The needle of a sampler travels up and down on two upright rods, and the whole frame swings about one of them. This part is the frame's lower end. Datum: the pivot rod's axis, x toward the needle, heights from the part's underside.

- Rods: 8 mm, at x 0 and x −30. The pivot rod has a flat facing sideways. Both continue below the part, and both must be gripped against turning and sliding.
- Motor: NEMA 14, hanging below at x 24. Pilot 22 mm, M3 threads on a 26 mm square, body 35 mm square, torque 0.15 N m.
- A 16 mm coupling on the motor's shaft begins at height 6.
- A rubber stop for the moving arm, 18 mm across, stands on the part round the second rod.
- Worst load: the second rod meets an end stop with 32 N sideways, 50 mm below the part's middle.
- Rods and lead screw must stay parallel, or the arm binds.
- 400 a year.

Parallel rods matter most here, so both 8 mm seats are reamed and the motor's 22 mm pilot is bored in one milling set-up. The part is a plate of aluminium 6061-T6, 79.5 × 35 × 8 mm, anodised. Its width matches the motor.

The pilot bore goes right through. The motor's boss centres in it from below, and the coupling, which starts 2 mm under the upper face, turns in the same bore. Four 3.4 mm holes take the motor's screws from above.

Each rod is held by an M4 set screw from the near side. On the pivot rod it presses on the flat, which also fixes the angle.

At the end stop, 32 N × 50 mm twist the plate with 1600 N mm. The set screw's hole weakens one side of each rod seat. Even if only the 13.5 mm on the other side carried the twist, the shear stress would be 1600 / (0.23 × 13.5 × 8²), about 8 MPa. Thickness is set by grip on the rods, not by strength.

The model, in CadQuery:

```python
"""Swing foot."""

import cadquery as cq

SCREW_OFFSET = 24
ROD_OFFSET = -30
BLOCK = 8
CLEAR = {2: 2.4, 3: 3.4, 4: 4.5}
LEAD_IN = 0.4

RODS = [(0, 0), (ROD_OFFSET, 0)]
TAIL = ROD_OFFSET - 8

half = 17.5

body = (
    cq.Workplane("XY")
    .box(SCREW_OFFSET + half - TAIL, 2 * half, BLOCK, centered=(False, True, False))
    .translate((TAIL, 0, 0))
    .edges("|Z")
    .fillet(4)
)

# Reamed rod holes with their lead-in
body = (
    body.faces(">Z")
    .workplane(origin=(0, 0, BLOCK))
    .pushPoints(RODS)
    .cskHole(8, 8 + 2 * LEAD_IN, 90)
)

# Pilot bore and screw holes of a NEMA 14 face
body = (
    body.faces("<Z")
    .workplane(origin=(SCREW_OFFSET, 0, 0))
    .cskHole(22.05, 22.05 + 2 * LEAD_IN, 90)
    .faces(">Z")
    .workplane(origin=(SCREW_OFFSET, 0, BLOCK))
    .rect(2 * 13, 2 * 13, forConstruction=True)
    .vertices()
    .hole(CLEAR[3])
)

# Cross holes from the near side into the rod holes
result = (
    body.faces("<Y")
    .workplane(origin=(0, -half, BLOCK / 2))
    .pushPoints(RODS)
    .hole(4, half)
)
```
